This part carries a swivel castor under a 15 kg robot, lets it give upward by 8 mm and keeps its spray out of the body. Heights count from the top of the base plate, on the castor's axis. The castor's top plate, 40 × 36 mm with four M3 holes at 31 × 27 mm, must bear at 26 mm. Two fixed posts of 8 mm stand 40 mm to either side; each has a step at 30 mm that ends the upward travel, and a spring of 13 mm outside diameter that presses down from 22 mm. Together the springs reach 95 N, and the wheel trails 11 mm behind the axis. A fixed ring, 57.7 mm outside and 14 mm high, with a foot 60.9 mm across and 1 mm thick, surrounds the castor's hole. 400 a year.

Pot, guides and spring seats are one powder-printed PA12 piece, which saves joints that could leak. The pot is closed on top, with a 59 mm bore that clears the fixed ring by 0.65 mm. Its lowest 1.6 mm is cut away over the ring's foot.

Two ears reach out to the posts. They are 22 mm high, so the springs press on them at the right height, and their tops meet the posts' steps after 8 mm. At rest their undersides sit on the base plate. The trailing wheel tips the pot with 95 N × 11 mm, about 1 N m; bores 22 mm long on 8 mm posts resist that, with 0.3 mm of play so that dirt does not jam them.

The roof is 3 mm thick. Four bosses rise through it and take M3 inserts from below in blind holes, so no screw opens a path for water.

The model, in build123d:

```python
"""Castor well. A closed pot that carries a castor and slides on two posts; z = 0 under its ears."""

from build123d import *

FOOT = (Align.CENTER, Align.CENTER, Align.MIN)
HEAD = (Align.CENTER, Align.CENTER, Align.MAX)
SIDES = (1, -1)  # left, right
UP = (0, 0, 1)
DOWN = (0, 0, -1)
LEFT = (1, 0, 0)


def both(*points):
    """Each point with its mirror image in x."""
    return [(side * x, *rest) for x, *rest in points for side in SIDES]


WALL = 3
TRAY_Z = 8
LEAD_IN = 0.4
PLATE_T = 3
PLATE_Z = TRAY_Z + WALL
DECK = PLATE_Z + PLATE_T
THIN = 1.6  # the pot's wall
CASTOR_H = 40
CASTOR_PITCH = (31, 27)
CASTOR_POST_X = 40
CASTOR_EAR = (15, 22)
CASTOR_WELL_D = 59
CASTOR_POST_D = 8
GUIDE_PLAY = 0.3


def facing(point, way, x_dir=None):
    """The place at point whose z runs along way."""
    return Location(Plane(point, x_dir=x_dir, z_dir=way))


def blind(d, depth):
    Cylinder(d / 2, depth, align=HEAD, mode=Mode.SUBTRACT)


def lead_in(d):
    """The chamfer at the mouth of a seat."""
    Cone(d / 2, d / 2 + LEAD_IN, LEAD_IN, align=HEAD, mode=Mode.SUBTRACT)


def on(z, points, way=UP):
    """Places at these x, y and height z that face this way."""
    return [facing((x, y, z), way, LEFT) for x, y in points]


roof, (ear_d, ear) = CASTOR_H - DECK, CASTOR_EAR
with BuildPart() as well:
    with BuildSketch():
        SlotCenterToCenter(2 * CASTOR_POST_X, ear_d)
    extrude(amount=ear)
    Cylinder(CASTOR_WELL_D / 2 + THIN, roof + WALL, align=FOOT)
    Cylinder(CASTOR_WELL_D / 2, roof, align=FOOT, mode=Mode.SUBTRACT)
    Cylinder(CASTOR_WELL_D / 2 + THIN + 0.4, THIN, align=FOOT, mode=Mode.SUBTRACT)  # clears the fixed ring's foot
    with Locations(facing((0, 0, roof), DOWN, LEFT)), GridLocations(*CASTOR_PITCH, 2, 2):
        Cylinder(4, 8, align=HEAD)
        blind(4, 7)  # for M3 inserts
    with Locations(on(ear, both((CASTOR_POST_X, 0)))):
        blind(CASTOR_POST_D + GUIDE_PLAY, ear)
        lead_in(CASTOR_POST_D + GUIDE_PLAY)

result = well.part
```
